A robot gripper lifts rejected castings by two opposite edges of their roof, and each of its two fingers needs a soft gripping face.

The face is glued to the floor of a groove across the finger. Take the groove's floor and the ledge at its tip end as datums. The groove runs 21 mm from the ledge to a shoulder 5 mm high, and is open at both sides of the 48 mm wide finger. The ledge stands 10 mm above the floor, and must still reach at least 5 mm under the roof when the part is gripped.

With the gripper open, the two floors are 140 mm apart; each finger then closes by up to 30 mm. The roof is 78 mm across, and its edge is 10 mm high, starting just above the ledge. Each finger presses with 73 N, and the part weighs up to 3.4 kg. Castings carry a film of coolant. Two per gripper and 25 grippers make 50 a year.

Bare fingers would never grip: each floor is 70 mm from the centre and closes to 40, but the roof's edge is at 39. The pad must fill that gap and leave some stroke for the squeeze. At 3 mm thick it touches after 28 mm, with 2 mm left, and the ledge still reaches 7 mm under the roof.

NBR withstands oil and coolant. Carrying 3.4 kg on friction alone takes 17 N a pad, a coefficient of 17 / 73 = 0.23, which a wet casting may not always give; the ledge is there for that.

The pad is 9 mm wide and lies 1 mm from the ledge, to bear within the 10 mm edge, and 46 mm long, 1 mm inside the finger at each side. The pressure is 73 / (9 × 46) = 0.18 MPa, gentle on both rubber and casting. The corners have a 1 mm radius so that they do not start to peel.

It is a flat outline, so a laser cuts it from 3 mm sheet; 50 a year do not call for a mould or a die.

CAD program (build123d, mm):

```python
"""Finger pad. z = 0 lies on the groove's floor; x = 0 is the pad's middle, and the ledge stands at x = 5.5."""

import math
from build123d import *

PAD = (9, 46, 3)
X, Y, Z = Vector(1, 0, 0), Vector(0, 1, 0), Vector(0, 0, 1)
WAY = {"X": X, "Y": Y, "Z": Z}


def spot(axis, u, v, h):
    """The point h along an axis, with u and v on the other two in their usual order."""
    return Vector({"X": (h, u, v), "Y": (u, h, v), "Z": (u, v, h)}[axis])


def arc_sketch(arcs, axis, h, inset=0):
    """A sketch of arcs (centre and radius, anticlockwise; a negative radius is hollow) joined by their tangents."""
    arcs = [(u, v, r - inset) for u, v, r in arcs]
    runs = [math.atan2(b[1] - a[1], b[0] - a[0]) + math.asin((a[2] - b[2]) / math.dist(a[:2], b[:2])) for a, b in zip(arcs, arcs[1:] + arcs[:1])]

    def on(arc, heading):
        return spot(axis, arc[0] + arc[2] * math.sin(heading), arc[1] - arc[2] * math.cos(heading), h)

    edges = []
    for k, arc in enumerate(arcs):
        if arc[2]:
            sweep = (runs[k] - runs[k - 1]) % math.copysign(math.tau, arc[2])
            edges.append(Edge.make_three_point_arc(on(arc, runs[k - 1]), on(arc, runs[k - 1] + sweep / 2), on(arc, runs[k])))
        edges.append(Edge.make_line(on(arc, runs[k]), on(arcs[(k + 1) % len(arcs)], runs[k])))
    return Face(Wire(edges))


def corner_arcs(corners):
    """The arcs of a polygon whose corners are (u, v) or (u, v, fillet radius)."""
    arcs = []
    for before, here, after in zip(corners[-1:] + corners[:-1], corners, corners[1:] + corners[:1]):
        a, b = (Vector(*before[:2]) - Vector(*here[:2])).normalized(), (Vector(*after[:2]) - Vector(*here[:2])).normalized()
        r, turn = here[2] if len(here) > 2 else 0, b.cross(a).Z
        centre = Vector(*here[:2]) + (a + b) * (r / abs(turn) if r else 0)
        arcs.append((centre.X, centre.Y, math.copysign(r, turn)))
    return arcs


def oblong(u0, u1, v0, v1, r=0):
    return [(u0, v0, r), (u1, v0, r), (u1, v1, r), (u0, v1, r)]


def plate(arcs, axis, start, end, mode=Mode.ADD):
    extrude(arc_sketch(arcs, axis, min(start, end)), amount=abs(end - start), dir=WAY[axis], mode=mode)


def prism(corners, axis, start, end, mode=Mode.ADD):
    plate(corner_arcs(corners), axis, start, end, mode)


with BuildPart() as pad:
    prism(oblong(-PAD[0] / 2, PAD[0] / 2, -PAD[1] / 2, PAD[1] / 2, 1), "Z", 0, PAD[2])

result = pad.part
```
